- Slides 125 mm up and down in a rover, carrying an 8 mm auger and its motor.
- Datum: underside, x to the rover's left, y aft, mm.
- Guides: two 8 mm rods at (±18, −22), in bushes of 12 outside and 12 long.
- Feed screw: 8 mm, at (14, 0); its nut bolts on from below, four M3 on a 16 circle.
- Spindle at (−13, 0): two bearings 5 x 16 x 5, a 16 mm chuck below them, set screw facing left or right at height 10.5. Gears start at height 35.
- Auger motor: 22 across, shaft up at (−13, 24), pilot 12, three M2 on a 17 circle.
- Room: x ±28.5, y −31.5 to 43. The feed motor, 22 across, hangs at (14, 24). When stowed, a fixed head fills all of x > 1, and all of y < −14.5, above height 25; a 6 x 3 magnet at (0, −22) signals it.
- Auger: 32 N up, pull when withdrawn, 0.9 N·m.
- Five a year.

Guides, screw and spindle must be parallel, so I bore them all in one 6061 block on the mill.

The block is 53 x 42 x 25 mm. Its back stops at y = 12, just ahead of both motors. The 25 mm height takes two bushes on each rod. Thrust acts 27 mm from the screw, so the guides lose about 2 × 0.1 × 27 / 25 = 21.6 % to friction but do not jam.

Only the corner outside the fixed head rises to 34 mm. There a 16.02 mm seat takes both bearings under a 1 mm lip, which bears the drilling thrust. The seat is a slip fit for retaining compound, which holds the bearings when the auger is pulled out. Below it, a 20 mm bore clears the chuck, and a 4.5 mm side hole lets a key reach its screw.

From the same corner a 3 mm shelf runs aft to y = 36, and the motor hangs from it on countersunk screws, clear of the gears. The magnet sits flush in the block's top.

The model, in CadQuery:

```python
"""Drill carriage."""

from math import cos, radians, sin
import cadquery as cq

PITCH = {2: 0.4, 2.5: 0.45, 3: 0.5, 4: 0.7, 5: 0.8}  # ISO 261 coarse threads
CLEAR = {2: 2.4, 2.5: 2.9, 3: 3.4, 4: 4.5, 5: 5.5}  # ISO 273 medium holes


def bolt_circle(diameter, angles):
    return [(diameter / 2 * cos(radians(a)), diameter / 2 * sin(radians(a))) for a in angles]


MOTOR_PILOT = 12
GEARHEAD_SCREW = 2
GEARHEAD_SCREWS = bolt_circle(17, (150, 270, 30))
AUGER = (-13, 0)
FEED = (14, 0)
RODS = [(18, -22), (-18, -22)]
HOME = (0, -22)
DRILL_X, DRILL_FRONT, DRILL_BACK, SHELF_BACK, DRILL_CORNER = 26.5, -30, 12, 36, 5
CARRIAGE_Z = 166
HEAD_Z = (191, 200)
MOTOR_SEAT = 3
NUT_SCREWS = bolt_circle(16, range(45, 360, 90))
SPUR_MODULE = 0.8
SPUR_TEETH = 30
CHUCK_SCREW_Z = 176.5
CHUCK_ROOM = 20


def oblong(xs, ys, zs, radius):
    """An upright block with rounded corners."""
    return (
        cq.Workplane("XY", origin=((xs[0] + xs[1]) / 2, (ys[0] + ys[1]) / 2, zs[0]))
        .rect(xs[1] - xs[0], ys[1] - ys[0])
        .extrude(zs[1] - zs[0])
        .edges("|Z")
        .fillet(radius)
    )


def turned(*corners):
    """A turned piece about z from (diameter, station) corners."""
    return (
        cq.Workplane("XZ")
        .polyline([(d / 2, z) for d, z in corners])
        .close()
        .revolve(360, (0, 0, 0), (0, 1, 0))
    )


def tap_hole(size, depth):
    """A blind tapped hole along +z, with the tap drill's run-out and point."""
    core, bottom = size - PITCH[size], depth + 3 * PITCH[size]
    return turned((0, 0), (size, 0), (size, depth), (core, depth), (core, bottom), (0, bottom + 0.3 * core))


EDGE_TAP = 6.5
DRILL_BEARING, BEARING_LAND = (5, 16, 5), 13  # 625
BUSH_D = 12
SPINDLE_LIP_Z = HEAD_Z[1] - 1
SPINDLE_SEAT = DRILL_BEARING[1] + 0.02  # both outer rings are bonded in it with retaining compound, against the auger's pull
SPINDLE_BEARING_Z = SPINDLE_LIP_Z - 2 * DRILL_BEARING[2]
SHELF_CORNER = (-0.5, -13)
MAGNET_SEAT = (6.1, 3)
AUGER_MOTOR = (AUGER[0], AUGER[1] + SPUR_MODULE * SPUR_TEETH)


def make_drill_carriage():
    """A guide block; its raised half bears the spindle, and the auger's motor hangs from a shelf behind it."""
    block, top, lower, lip = (z - CARRIAGE_Z for z in (*HEAD_Z, SPINDLE_BEARING_Z, SPINDLE_LIP_Z))
    block_x, block_y = (-DRILL_X, DRILL_X), (DRILL_FRONT, DRILL_BACK)
    shelf_x, shelf_y = (-DRILL_X, SHELF_CORNER[0]), (SHELF_CORNER[1], SHELF_BACK)

    raised = oblong(block_x, block_y, (0, top), DRILL_CORNER).intersect(
        oblong(shelf_x, shelf_y, (0, top), DRILL_CORNER)
    )
    shelf = oblong(shelf_x, shelf_y, (top - MOTOR_SEAT, top), DRILL_CORNER)
    carriage = oblong(block_x, block_y, (0, block), DRILL_CORNER).union(raised).union(shelf)

    carriage = (
        carriage.copyWorkplane(cq.Workplane("XY", origin=(0, 0, top)))
        .pushPoints(RODS)
        .hole(BUSH_D)
        .pushPoints([FEED])
        .hole(10.5)
        .pushPoints([AUGER_MOTOR])
        .hole(MOTOR_PILOT)
        .pushPoints([(AUGER_MOTOR[0] + x, AUGER_MOTOR[1] + y) for x, y in GEARHEAD_SCREWS])
        .cskHole(CLEAR[GEARHEAD_SCREW], 2.24 * GEARHEAD_SCREW, 90)  # ISO 10642 heads
        .copyWorkplane(cq.Workplane("XY", origin=(0, 0, block)))
        .pushPoints([HOME])
        .hole(*MAGNET_SEAT)
    )

    spindle_bore = turned(
        (0, 0), (CHUCK_ROOM, 0), (CHUCK_ROOM, lower), (SPINDLE_SEAT, lower), (SPINDLE_SEAT, lip),
        (BEARING_LAND, lip), (BEARING_LAND, top), (0, top),
    )
    carriage = carriage.cut(spindle_bore.translate((*AUGER, 0)))

    chuck_key_hole = (
        cq.Workplane("YZ", origin=(-DRILL_X, AUGER[1], CHUCK_SCREW_Z - CARRIAGE_Z))
        .circle(CLEAR[4] / 2)
        .extrude(CHUCK_ROOM / 2)
    )
    carriage = carriage.cut(chuck_key_hole)

    nut_tap = tap_hole(3, EDGE_TAP)
    for x, y in NUT_SCREWS:
        carriage = carriage.cut(nut_tap.translate((FEED[0] + x, FEED[1] + y, 0)))
    return carriage


result = make_drill_carriage()
```
